Where a key passes through the hollow door of an outdoor cabinet, water must not get from the outer sheet into the insulation or the lock. The door's inner face has a slot 33 × 10 mm with round ends, lying horizontally; the lock's face is parallel to it, 21.1 mm further in, with a keyhole 25 mm wide and 7 mm high on the same centre, and a bracket just in front of the lock leaves an opening of 37.6 × 14.6 mm round it. The part goes in before the lock is screwed on, sees −40 to +40 °C, and 1,000 are needed a year.

A soft sleeve that is a little too long seals both ends without glue or screws. Its free length is 23.5 mm, so fitting the lock presses it by 2.4 mm, a tenth. EPDM rubber stays elastic in the cold and stands weather.

At the door the bore has the slot's own outline, 33 × 10 mm, so there is no step to hold water. Towards the lock it narrows by 3° on every side, so its floor falls to the outside and water runs out. At the lock 30.5 × 7.5 mm remain, which still clears the keyhole.

The outside is 37 × 14 mm throughout, and passes the bracket with 0.3 mm all round. The wall is 2 mm at the door and grows to 3.2 mm at the lock.

It is pressed in a two-part mould, parted at the wide end. The sloping bore lets the core draw out.

The model, in OpenSCAD:

```openscad
// Keyhole seal. Soft sleeve round the key's way, at its free length: the lock presses it onto the door by a tenth. Its bore falls to the door's slot, so water runs out.

$fn = 96;

KEY_W = 33;
KEY_H = 10;
// keyhole seal
SLEEVE_WALL = 2;
SLEEVE_L = 23.5;
SLEEVE_FALL = 3;

eps = 0.01;

module slot(w, h) {
    hull()
        for (x = [-1, 1] * (w - h) / 2)
            translate([x, 0]) circle(d = h);
}

// Narrows by SLEEVE_FALL degrees on every side, from the full key slot at z = 0
module bore() {
    slope = tan(SLEEVE_FALL);
    hull()
        for (x = [-1, 1] * (KEY_W - KEY_H) / 2)
            translate([x, 0, -eps])
                cylinder(
                    h = SLEEVE_L + 2 * eps,
                    r1 = KEY_H / 2 + eps * slope,
                    r2 = KEY_H / 2 - (SLEEVE_L + eps) * slope
                );
}

module sleeve() {
    difference() {
        linear_extrude(SLEEVE_L)
            slot(KEY_W + 2 * SLEEVE_WALL, KEY_H + 2 * SLEEVE_WALL);
        bore();
    }
}

sleeve();
```
